- In a three-phase overload relay, three heated bimetal strips bend to the right. This part must follow whichever bends most and pass that travel to a lever.
- Datum: middle of the left strip when cold. Strips stand at 0, 10.8 and 21.6 mm to the right, each 0.9 mm thick and reaching 4 mm to front and rear.
- The lever's 1.5 mm pin stands 31.8 mm right and 6.1 mm behind.
- Travel: 1 mm left to 4.5 mm right. Walls at 2.9 mm left and 38.8 mm right.
- It runs in a channel 1.2 mm high, with a guide edge 8.4 mm behind.
- A second slide follows the strips' left faces. Its fingers reach 4.3 mm behind; its body starts 4.5 mm in front.
- One strip may have to push the full 2.6 N.
- The strips are live at 690 V, beside heaters at about 165 °C.
- 200,000 a year.

Touching three live phases next to 165 °C heaters calls for an insulator that stays stiff when hot: PPS with 40% glass, injection moulded. The gate is at one end, so the fibres lie along the slide.

It is a flat comb. A spine 3.8 mm wide runs behind the strips, and one finger stands to the right of each. The strip that bends most carries the comb along, and the others are simply left behind.

- **Fingers:** 1.4 mm wide and 8.8 mm long, so they cover a strip's full width and stop 0.2 mm short of the other slide. With 2.6 N at the strip's middle, the root sees 2.6 × 4.5/(1 × 1.4²/6) = 36 MPa.
- **Thickness:** 1 mm, which leaves 0.2 mm of play in the channel.
- **Length:** the right end lies 34.2 mm from the datum, so 0.1 mm remains at full travel.
- **Pin hole:** 1.6 mm. The spine widens there, which leaves 2.2 mm of plastic in front of the hole instead of 0.8 mm.

The model, in FreeCAD:

```python
"""Push slide.

The brief's datum, the middle of the left strip when cold, lies at x = -17.4, y = 33.5.
x runs to the right, y to the rear, and z up from the slide's underside.
"""

import FreeCAD as App
import Part
from FreeCAD import Vector

PLAY = 0.2
INNER = 21.4
POLE_PITCH = 10.8
POLE_X = [-17.4 + k * POLE_PITCH for k in range(3)]
BIMETAL_T = 0.9
SLIDE_T = 1
FINGER_W = 1.4
SLIDE_TRAVEL = 4.5
PUSH_Y, FOLLOWER_Y = (38, 41.8), (25, 29)
DIFF_X = 14.4
DIFF_PUSH_Y = 39.6
PEG_D = 1.5


def about(middle, size):
    return middle - size / 2, middle + size / 2


def pad(x, y, z):
    """A block over the spans x, y and z."""
    return Part.makeBox(abs(x[1] - x[0]), abs(y[1] - y[0]), abs(z[1] - z[0]),
                        Vector(min(x), min(y), min(z)))


spine = PUSH_Y
reach = FOLLOWER_Y[1] + PLAY
side = 1
pin_y = DIFF_PUSH_Y

end = INNER - 0.1
slide = pad((POLE_X[0] - BIMETAL_T / 2 - FINGER_W, end - SLIDE_TRAVEL), spine, (0, SLIDE_T))
pads = [pad((DIFF_X - 2.4, end - SLIDE_TRAVEL), (sum(spine) / 2, pin_y - side * 3), (0, SLIDE_T))]
for x in POLE_X:
    pads.append(pad(about(x + side * (BIMETAL_T + FINGER_W) / 2, FINGER_W), (sum(spine) / 2, reach), (0, SLIDE_T)))
slide = slide.fuse(pads).removeSplitter()
slide = slide.makeFillet(0.3, [e for e in slide.Edges if e.BoundBox.ZLength > SLIDE_T / 2])
slide = slide.cut(Part.makeCylinder((PEG_D + 0.1) / 2, SLIDE_T + 2, Vector(DIFF_X, pin_y, -1)))

result = slide
Part.show(result)
```
